An electrician has to get at the fuses of our pedestal from underneath. Design the cover that carries the power board and brings it out; we build one a year.

Datum is the centre of the opening, on the underside of the steel plate that it closes. The opening is 82 x 48. Two M4 threads lie on its long axis, 98 apart. The board is 76 x 42, with M3 holes at 68 x 34 about the same centre. Its underside must sit 7 above the datum plane, and solder points hang 2 below it. A wooden ring of 125 radius stands round the cover, centred 82 from the datum along the short axis. The floor is 15 below. A plug pressed home on the board may push with 50 N.

Two screws and one flat plate bring the whole board out. The plate is 110 x 52, so it overlaps the opening by 14 at the ends, where the screws are, and by 2 along the sides. Its outer corners stay about 120 from the ring's centre, inside the 125 radius.

I take 3 mm aluminium, laser-cut. A 50 N push at the middle bends it with (50 × 98 / 4) / (52 × 3² / 6) = 16 MPa, far below yield. The thickness also suits pressed-in standoffs: four 4.2 mm holes at 68 x 34 take M3 standoffs 10 long, flush below, which leaves the board 7 above the plate. The solder points then clear the metal by 5. Screw holes are 4.5, and the corners have a 4 mm radius.

CAD program (OpenSCAD, mm):

```openscad
// Hatch. Carries the power board; two screws bring its fuses and plugs out through the steel plate.
// Its underside is on z = 0; the brief's datum lies on its upper face, at z = 3.

$fn = 96;

PLATE_T = 3;
M4_CLEAR = 4.5;
STANDOFF_HOLE = 4.2;
HATCH_L = 110;
HATCH_W = 52;
HATCH_SCREWS = 98;
HATCH_CORNER = 4;
BOARD_INSET = 4;
POWER_L = 76;
POWER_W = 42;

module corners(length, width) {
    for (x = [-1, 1], y = [-1, 1])
        translate([x * length / 2, y * width / 2]) children();
}

module board_holes(length, width) {
    corners(length - 2 * BOARD_INSET, width - 2 * BOARD_INSET) children();
}

module row(count, pitch) {
    for (k = [0 : count - 1])
        translate([(k - (count - 1) / 2) * pitch, 0]) children();
}

module hatch() {
    linear_extrude(PLATE_T)
        difference() {
            offset(r = HATCH_CORNER)
                square([HATCH_L - 2 * HATCH_CORNER, HATCH_W - 2 * HATCH_CORNER], center = true);
            row(2, HATCH_SCREWS) circle(d = M4_CLEAR);
            board_holes(POWER_L, POWER_W) circle(d = STANDOFF_HOLE);
        }
}

hatch();
```
